A servo's gears are closed in, and the servo is mounted, by this cover. From its rim (z = 0, middle of a 40 x 20 mm body) it fits a deck lip 37.86 x 17.86 mm and 1 mm high, and takes four 2 mm screws at 35 x 15 mm that reach z = 5.7. It holds a 6 x 10 x 2.5 mm bearing at x = -10.1 from z = 8.8, loaded with 135 N, a 6 x 1 mm O-ring above it on the 6 mm shaft, and 3.5 mm bushes for gear pins at x = 0.65 and 9.65 from z = 8.7, with bearing and bushes centred within 0.04 mm zones. The output gear, 16.6 mm across, turns below z = 5.8; its lug, 7.1 mm in radius, 2.4 mm wide and up to z = 8.45, must be stopped at ±90° against 1.27 N m. The third gear wheel, 14.5 mm across, turns about x = 0.65 between z = 6.25 and 8.45, and both 2 mm gear pins end at z = 11. The airframe's face lies at z = 0.3, with 3 mm screws on 48 x 10 mm, and a 16.6 x 12.4 mm label goes on top; 96,000 are needed a year.

The shell, mounting tabs and inner bosses come out of one mould in PA6-GF30, with walls of 1.15 mm. The bearing seat, bush seats and rim register are then milled in one holding, since their centres must agree within 0.04 mm zones.

All seats open downward. The bearing is pressed into 9.97 mm and shuts the O-ring into a 7.7 mm gland above it, which squeezes the ring about 15% on the shaft.

Two ribs meet the lug face to face. At stall the one in contact takes 1.27 N m / 6.1 mm = 208 N on 1.85 x 2.3 mm, about 49 MPa. They are cored where they join the wall.

The tabs are 2.4 mm thick with a rib on each. Their 4.4 mm holes, on 48.5 x 9.7 mm, accept the 48 x 10 mm pattern. The screws form their own threads in 1.7 mm pilots 6.4 mm deep. The roof slopes down both ways from a ridge, and a raised pad carries the label in a 0.2 mm recess.

CAD program (CadQuery, mm):

```python
"""Gear cover."""

import math
import cadquery as cq

LENGTH, WIDTH, CORNER = 40, 20, 1.5
BASE_H, CASE_H, DECK_H = 4.7, 14.7, 3.8
Z_CASE = BASE_H
Z_DECK = Z_CASE + CASE_H
Z_COVER = Z_DECK + DECK_H
DRAFT = 1
FINE_DRAFT = 0.6
EDGE_R = 0.5
ROOM_R, FLOOR_R = 1, 0.4  # inside the mouldings
SCREW_X, SCREW_Y = 35, 15  # case screw pattern
SCREW_CLEAR = 2.2
SCREW_PILOT = 1.7
PILOT_DEEP = 6.4
PILOT_LEAD = 0.6
SEAT_STOCK = 0.1
REGISTER_DEEP = 1.2
REGISTER_R = 1.5
MODULE_1, MOTOR_TEETH, WHEEL_1 = 0.3, 10, 50
WHEEL_3 = 0.4, 35, -0.4  # module, count, shift
MODULE_OUT, PINION_3, OUT_TEETH = 0.5, 11, 32
X_OUT = -10.1
X_MID = X_OUT + MODULE_OUT * (OUT_TEETH + PINION_3) / 2
X_MOTOR = X_MID + MODULE_1 * (WHEEL_1 + MOTOR_TEETH) / 2
BORE_LEAD = 0.2
SEAT_LEAD = 0.3
BUSH_L = 1.5
BUSH_SEAT = 3.47
Z_OUT = 25.2
UPPER_OUTSIDE, UPPER_WIDTH = 10, 2.5  # upper bearing
UPPER_SEAT_D = UPPER_OUTSIDE - 0.03
SHOULDER_TOP = 6.65
END_PLAY = 0.15
LUG_R = 7.1
LUG_W = 2.4
COVER_WALL, COVER_CHAMFER = 1.15, 5.25
RIDGE_X, RIDGE_H, ROOF_BACK_H, ROOF_FRONT_H, RIDGE_R = -6, 10.7, 8.5, 7.3, 15
PAD_H, PAD_W, PAD_FROM, PAD_TO, PAD_LEAN, PAD_R, PAD_BACK_R = 12.2, 13.8, -8.6, 15.7, 22, 1.5, 5
BOSS_H, BOSS_D, BOSS_LEAN, CROWN_H, CROWN_D = 13, 14.4, 17, 13.3, 10.6
WAIST_R, FOOT_R, SPLINE_HOLE = 0.8, 0.3, 6.3
RING_BORE = 7.7
RING_GLAND = 1.3
RING_LEAD = 0.25
TAB_SPAN, TAB_W, TAB_UNDER, TAB_T, TAB_R = 54.2, 19, 0.3, 2.4, 1.5
MOUNT_X, MOUNT_Y, MOUNT_D, THROAT, THROAT_R = 48.5, 9.7, 4.4, 2.7, 0.4  # takes the 48 x 10 pattern of standard servos
RIB_T, RIB_H, RIB_FLAT, RIB_END = 1.1, 2.3, 22.1, 26.9
COLLAR_FROM, COLLAR_PROUD = 18.3, 0.05
CEILING, SLEEVE_D = Z_OUT + SHOULDER_TOP + END_PLAY - Z_COVER, 12.6
BUSH_BOSS_D, BUSH_PROUD, PIN_ROOM_D, PIN_ROOM_TOP = 5.6, 0.1, 2.2, 11.2
STOP_RIB_T, STOP_RIB_FROM, STOP_RIB_UNDER = 3.6, 5.15, 6.15
WHEEL_ROOM, STOP_ROOM, STOP_CORE_W, STOP_CORE_FROM = 0.35, 0.3, 1.6, 7.3
LABEL_L = 16.6
LABEL_W = 12.4
LABEL_R = 1.5
LABEL_X = 6.6
LABEL_SUNK = 0.2
LABEL_PLAY = 0.1


def level(z):
    return cq.Workplane("XY", origin=(0, 0, z))


def slope(degrees):
    return math.tan(math.radians(degrees))


def tip_d(module, count, shift):
    return module * (count + 2 + 2 * shift)


def octagon(length, width, corner, radius=ROOM_R):
    """The room between the four screw posts."""
    x, y, c = length / 2, width / 2, corner
    points = [(x - c, -y), (x, c - y), (x, y - c), (x - c, y), (c - x, y), (-x, y - c), (-x, c - y), (c - x, -y)]
    return cq.Sketch().polygon(points + points[:1]).vertices().fillet(radius)


def mouth(grow, radius=REGISTER_R):
    """The cover's inside at its rim, grown all round."""
    return octagon(LENGTH + 2 * (grow - COVER_WALL), WIDTH + 2 * (grow - COVER_WALL), COVER_CHAMFER + grow * (2 - math.sqrt(2)), radius)


def seat(across, deep, lead, lead_deep=None):
    """A bore that rises from its mouth at z = 0, with a lead-in."""
    r = across / 2
    return (
        cq.Workplane("XZ")
        .polyline([(0, 0), (r + lead, 0), (r, lead_deep or lead), (r, deep), (0, deep)])
        .close()
        .revolve(360, (0, 0, 0), (0, 1, 0))
    )


def roof(drop):
    """The cover's side view: shoulders that fall both ways from a ridge."""
    points = [(-LENGTH / 2, -1), (LENGTH / 2, -1), (LENGTH / 2, ROOF_FRONT_H - drop), (RIDGE_X, RIDGE_H - drop), (-LENGTH / 2, ROOF_BACK_H - drop)]
    return cq.Sketch().polygon(points + points[:1]).vertices(">Y").fillet(RIDGE_R - drop)


def pad_outline(z, wall=0):
    grow = (PAD_H - z) * slope(PAD_LEAN) - wall / math.cos(math.radians(PAD_LEAN))
    return (
        cq.Sketch()
        .rect(PAD_TO - PAD_FROM + 2 * grow, PAD_W + 2 * grow)
        .vertices(">X")
        .fillet(PAD_R + grow / 4)
        .reset()
        .vertices("<X")
        .fillet(PAD_BACK_R + grow)
        .reset()
        .moved(cq.Location(cq.Vector((PAD_FROM + PAD_TO) / 2, 0, z)))
    )


def gear_room():
    # The hollow of the cover
    pad = cq.Workplane().placeSketch(pad_outline(ROOF_FRONT_H - 2, COVER_WALL), pad_outline(PAD_H - COVER_WALL, COVER_WALL)).loft()
    room = (
        cq.Workplane("XZ")
        .placeSketch(roof(COVER_WALL))
        .extrude(WIDTH / 2, both=True)
        .union(pad)
        .union(level(0).pushPoints([(X_MID, 0)]).circle(tip_d(*WHEEL_3) / 2 + WHEEL_ROOM).extrude(CEILING))
        .union(level(0).pushPoints([(X_OUT, 0)]).circle(LUG_R + STOP_ROOM).extrude(CEILING))
        .intersect(level(0).placeSketch(mouth(0, ROOM_R)).extrude(PAD_H, taper=FINE_DRAFT))
    )
    # bearing sleeve, bush bosses and the rib that ties them
    bosses = (
        level(CEILING)
        .pushPoints([(X_OUT, 0)])
        .circle(SLEEVE_D / 2)
        .extrude(PAD_H - CEILING)
        .union(level(CEILING).pushPoints([(X_MID, 0), (X_MOTOR, 0)]).circle(BUSH_BOSS_D / 2).extrude(PAD_H - CEILING))
        .union(level(CEILING).pushPoints([((X_OUT + X_MOTOR) / 2, 0)]).rect(X_MOTOR - X_OUT, RIB_T).extrude(PAD_H - CEILING))
    )
    # the two stops, which the lug meets face to face; cored at the wall
    stop_plane = cq.Workplane("XY", origin=(X_OUT + (LUG_W + STOP_RIB_T) / 2, 0, STOP_RIB_UNDER))
    cores = (
        stop_plane.rarray(1, WIDTH / 2 + STOP_CORE_FROM, 1, 2)
        .rect(STOP_CORE_W, WIDTH / 2 - STOP_CORE_FROM)
        .extrude(PAD_H - STOP_RIB_UNDER, combine=False)
        .edges("|Z")
    )
    cores = (
        cq.Workplane("XY", origin=(X_OUT + (LUG_W + STOP_RIB_T) / 2, 0, STOP_RIB_UNDER))
        .rarray(1, WIDTH / 2 + STOP_CORE_FROM, 1, 2)
        .rect(STOP_CORE_W, WIDTH / 2 - STOP_CORE_FROM)
        .extrude(PAD_H - STOP_RIB_UNDER)
        .edges("|Z")
        .fillet(FLOOR_R)
    )
    stops = (
        cq.Workplane("XY", origin=(X_OUT + (LUG_W + STOP_RIB_T) / 2, 0, STOP_RIB_UNDER))
        .rarray(1, WIDTH / 2 + STOP_RIB_FROM, 1, 2)
        .rect(STOP_RIB_T, WIDTH / 2 - STOP_RIB_FROM)
        .extrude(PAD_H - STOP_RIB_UNDER)
        .cut(cores)
    )
    return room.cut(bosses).cut(stops)


def pad_and_boss():
    """The label's pad, blended at its waist into the stepped boss round the output."""
    low = ROOF_FRONT_H - 1
    pad = cq.Workplane().placeSketch(pad_outline(low), pad_outline(PAD_H)).loft().faces(">Z").edges().fillet(EDGE_R)
    foot = BOSS_D / 2 + (BOSS_H - low) * slope(BOSS_LEAN)
    boss = (
        cq.Workplane("XZ", origin=(X_OUT, 0, 0))
        .polyline([(0, low), (foot, low), (BOSS_D / 2, BOSS_H), (CROWN_D / 2, BOSS_H), (CROWN_D / 2 - 0.1, CROWN_H), (0, CROWN_H)])
        .close()
        .revolve(360, (0, 0, 0), (0, 1, 0))
        .edges(cq.selectors.RadiusNthSelector(-2))
        .fillet(EDGE_R / 2)
    )
    # the boss's flank is the face furthest back; the waist is where it meets the pad
    return (
        pad.union(boss)
        .faces("<X")
        .edges()
        .filter(lambda e: low + 1 < e.Center().z < PAD_H + 0.1)
        .fillet(WAIST_R)
    )


def at_rim(e):
    """Whether an edge runs round the rim of the roof."""
    c = e.Center()
    return e.BoundingBox().zmin > ROOF_FRONT_H - 1 and abs(c.y) + c.x**2 / LENGTH > WIDTH / 2 - 1


def at_foot(e):
    """Whether an edge lies on the roof, inside its rim."""
    c = e.Center()
    front = ROOF_FRONT_H + (LENGTH / 2 - c.x) * (RIDGE_H - ROOF_FRONT_H) / (LENGTH / 2 - RIDGE_X)
    back = ROOF_BACK_H + (LENGTH / 2 + c.x) * (RIDGE_H - ROOF_BACK_H) / (LENGTH / 2 + RIDGE_X)
    inside = all(abs(v.X) < LENGTH / 2 - 1 and abs(v.Y) < WIDTH / 2 - 1 for v in e.Vertices())
    return inside and c.z < min(front, back) + 0.1


cover = (
    level(0)
    .placeSketch(cq.Sketch().rect(LENGTH, WIDTH).vertices().fillet(CORNER))
    .extrude(PAD_H, taper=DRAFT)
    .intersect(cq.Workplane("XZ").placeSketch(roof(0)).extrude(WIDTH, both=True))
    .edges()
    .filter(at_rim)
    .fillet(EDGE_R)
    .union(pad_and_boss())
    .edges()
    .filter(at_foot)
    .fillet(FOOT_R)
)

tabs = (
    level(TAB_UNDER)
    .rect(TAB_SPAN, TAB_W)
    .extrude(TAB_T)
    .edges("|Z")
    .fillet(TAB_R)
    .cut(level(TAB_UNDER).rarray(MOUNT_X, MOUNT_Y, 2, 2).circle(MOUNT_D / 2).extrude(TAB_T))
    .cut(level(TAB_UNDER).rarray(TAB_SPAN, MOUNT_Y, 2, 2).rect(TAB_SPAN - MOUNT_X, THROAT).extrude(TAB_T))
    .edges("|Z")
    .filter(lambda e: abs(abs(abs(e.Center().y) - MOUNT_Y / 2) - THROAT / 2) < 1e-3)
    .fillet(THROAT_R)
)

# the tab at the label end wraps round the corners as a low collar
collar_to = LENGTH / 2 + COLLAR_PROUD
collar = (
    level(TAB_UNDER)
    .pushPoints([((COLLAR_FROM + collar_to) / 2, 0)])
    .rect(collar_to - COLLAR_FROM, WIDTH + 2 * COLLAR_PROUD)
    .extrude(TAB_T)
    .edges("|Z")
    .edges(">X")
    .fillet(CORNER)
)

# a rib on each tab
top = TAB_UNDER + TAB_T
ribs = (
    cq.Workplane("XZ")
    .polyline([(-RIB_END, top), (RIB_END, top), (RIB_FLAT, top + RIB_H), (-RIB_FLAT, top + RIB_H)])
    .close()
    .extrude(RIB_T / 2, both=True)
)

cover = cover.union(tabs).union(collar).union(ribs).cut(gear_room())

# recess for the label
cover = cover.cut(
    level(PAD_H)
    .pushPoints([(LABEL_X, 0)])
    .rect(LABEL_L + 2 * LABEL_PLAY, LABEL_W + 2 * LABEL_PLAY)
    .extrude(-LABEL_SUNK)
    .edges("|Z")
    .fillet(LABEL_R + LABEL_PLAY)
)

# register for the deck's lip
cover = cover.cut(level(0).placeSketch(mouth(SEAT_STOCK)).extrude(REGISTER_DEEP))

# bearing seat; the bearing shuts the O-ring into its gland
cover = (
    cover.cut(seat(UPPER_SEAT_D, UPPER_WIDTH, SEAT_LEAD).translate((X_OUT, 0, CEILING)))
    .cut(level(CEILING).pushPoints([(X_OUT, 0)]).circle(SPLINE_HOLE / 2).extrude(CROWN_H))
    .cut(seat(RING_BORE, RING_GLAND, RING_LEAD).translate((X_OUT, 0, CEILING + UPPER_WIDTH)))
)

# bush seats
for x in (X_MID, X_MOTOR):
    cover = cover.cut(seat(BUSH_SEAT, BUSH_L - BUSH_PROUD, BORE_LEAD).translate((x, 0, CEILING)))
    cover = cover.cut(level(CEILING).pushPoints([(x, 0)]).circle(PIN_ROOM_D / 2).extrude(PIN_ROOM_TOP - CEILING))

# screw pilots
pilot = seat(SCREW_PILOT, PILOT_DEEP, (SCREW_CLEAR - SCREW_PILOT) / 2, PILOT_LEAD)
for x in (-SCREW_X / 2, SCREW_X / 2):
    for y in (-SCREW_Y / 2, SCREW_Y / 2):
        cover = cover.cut(pilot.translate((x, y, 0)))

result = cover
```
